- Keeps one trunnion of a robot vacuum cleaner's floating cleaning head in its open saddle.
- Datum: axis and top face of a screw post on the chassis, which takes a 2.9 mm thread-forming screw. x points to the saddle.
- Saddle: a wall from x = 5.4 to 8.0 at its top, 9 mm wide across x, level with the post.
- Trunnion: 5 mm across, its top 0.2 mm below the saddle's top. It must stay free to turn 4 degrees each way.
- The head's arm starts at x = 8.5 and must not be touched.
- Worst load: the robot's 27 N rests on the head's front lip. Half goes to the two trunnions, so about 7 N pushes up here.
- The same piece must serve the mirrored saddle on the other side.
- 120,000 a year.

This is a small lid on one screw, so the questions are whether it bends and whether it turns. I make it a 12.2 mm square plate of ABS, 2 mm thick. The 7 N acts 6.7 mm from the screw, which gives 47 N mm. Beside the 3.3 mm hole 8.9 mm of width remain, so the stress is 47 / (8.9 × 2² / 6) = 8 MPa.

The plate ends at x = 8.2, 0.2 mm past the saddle and 0.3 mm short of the arm. Its flat underside leaves the trunnion its 0.2 mm.

Two lips reach 2 mm down on either side of the saddle, with 0.15 mm of play each. They stop the plate from turning as the screw is driven. It is symmetrical about x, so half a turn makes it fit the other side, and one simple injection mould parted at the underside serves both.

CAD program (CadQuery, mm):

```python
"""Head clamp. It closes a saddle of the head. Drawn about its screw, with lips that straddle the saddle."""

import cadquery as cq


def both(*points):
    """Places on the right side, then their mirror images."""
    return [*points, *((-x, *rest) for x, *rest in points)]


WALL, THIN = 2.0, 1.6
CLEAR = 3.3
HEAD_PIVOT = (50, 28)
HEAD_ARM_X = 33
SADDLE_X = HEAD_ARM_X - 3.3
SADDLE_W = 9
HEAD_SCREWS = both((24.5, HEAD_PIVOT[0]))

reach = SADDLE_X + 3 - HEAD_SCREWS[0][0]
outer = SADDLE_W / 2 + THIN
inner = SADDLE_W / 2 + 0.15

plate = (
    cq.Workplane("XY")
    .center((reach - 4) / 2, 0)
    .rect(reach + 4, 2 * outer)
    .extrude(WALL)
    .edges("|Z")
    .fillet(1)
    .faces(">Z")
    .workplane(origin=(0, 0, 0))
    .hole(CLEAR)
)

# The lips point down and narrow towards their ends.
lips = (
    cq.Workplane("YX")
    .pushPoints([(side * (inner + outer) / 2, reach - 2.5) for side in (-1, 1)])
    .rect(outer - inner, 3)
    .extrude(WALL, taper=3)
)

result = plate.union(lips)
```
